The hydraulic power unit of a lift hangs on the flank of a steel column. We need the mount between them, one a lift, 1,000 a year.

- The column's flank is 180 mm deep from front to back, and flat but for its front and back edges, which are rounded to a radius of 14 mm. The motor's axis must be 130 mm behind the column's front and 130 mm out from the flank.
- The motor's foot is 150 mm wide and 160 mm high, and its face stands 40 mm off the flank. It has four 9 mm holes, 116 mm apart across and 120 mm in height, for M8 bolts with locknuts. A 3 mm rubber ring goes behind each hole.
- The unit weighs about 35 kg with oil, and shakes when it runs.
- The frame's protective earth lead ends here, on an M4 screw that must stay in good contact with the steel.
- Damp, oily air.

A channel folded from 4 mm S235 fills the 37 mm between rubber rings and column. Its web, 150 x 160 mm, matches the motor's foot and has the four 9 mm holes. Its two flanges are welded to the column.

The flanges lie level, at top and bottom, so the sides are open. The locknuts sit 17 mm from those open sides, where fingers and a spanner reach them. Centred on the motor, the channel stands 25 mm past the column's back, and about 110 mm of each flange is left to weld. The weight bends the flanges by only 350 N / 2 x 37 / 2 mm, some 11 MPa, which leaves plenty for shaking.

The earth screw's M4 thread is in the top flange, in plain sight. The steel round it is masked when the seat is powder coated with the column, so the terminal touches bare metal. Bare steel rusts in damp air, and rust would creep under the terminal, so the joint is coated with clear varnish once the screw is tight. The blank is laser-cut, folded, drilled and tumbled.

The model, in CadQuery:

```python
"""Unit seat.

x = 0 is the motor's axis, and +x points to the column's front.
y = 0 is the web's face on the rubber rings, and +y points to the column's flank.
z = 0 lies 120 mm below the middle of the motor's four holes, and +z points up.
"""

import cadquery as cq

COL_W = 270
M8_CLEAR = 9
UNIT_Y = -265
MOTOR_FOOT_Y = 90
MOTOR_MID = 120
MOTOR_BOLTS = [(x, MOTOR_MID + z) for x in (-58, 58) for z in (-60, 60)]
SEAT_W, SEAT_H, SEAT_T, RUBBER_T = 150, 160, 4, 3
SEAT_D = -UNIT_Y - COL_W / 2 - MOTOR_FOOT_Y - RUBBER_T
EARTH_X = -60
EARTH_Y = 24


inside = (
    cq.Workplane("XY", origin=(0, SEAT_T, MOTOR_MID))
    .box(SEAT_W, SEAT_D - SEAT_T, SEAT_H - 2 * SEAT_T, centered=(True, False, True))
    .edges("|X and <Y")
    .fillet(SEAT_T)
)
motor_holes = (
    cq.Workplane("XZ", origin=(0, SEAT_T, 0))
    .pushPoints(MOTOR_BOLTS)
    .circle(M8_CLEAR / 2)
    .extrude(SEAT_T)
)
earth_hole = (
    cq.Workplane("XY", origin=(0, 0, MOTOR_MID + SEAT_H / 2 - SEAT_T))
    .center(EARTH_X, EARTH_Y)
    .circle(4 / 2)  # M4
    .extrude(SEAT_T)
)

seat = (
    cq.Workplane("XY", origin=(0, 0, MOTOR_MID))
    .box(SEAT_W, SEAT_D, SEAT_H, centered=(True, False, True))
    .edges("|X and <Y")
    .fillet(2 * SEAT_T)
    .cut(inside)
    .cut(motor_holes)
    .cut(earth_hole)
)

result = seat
```
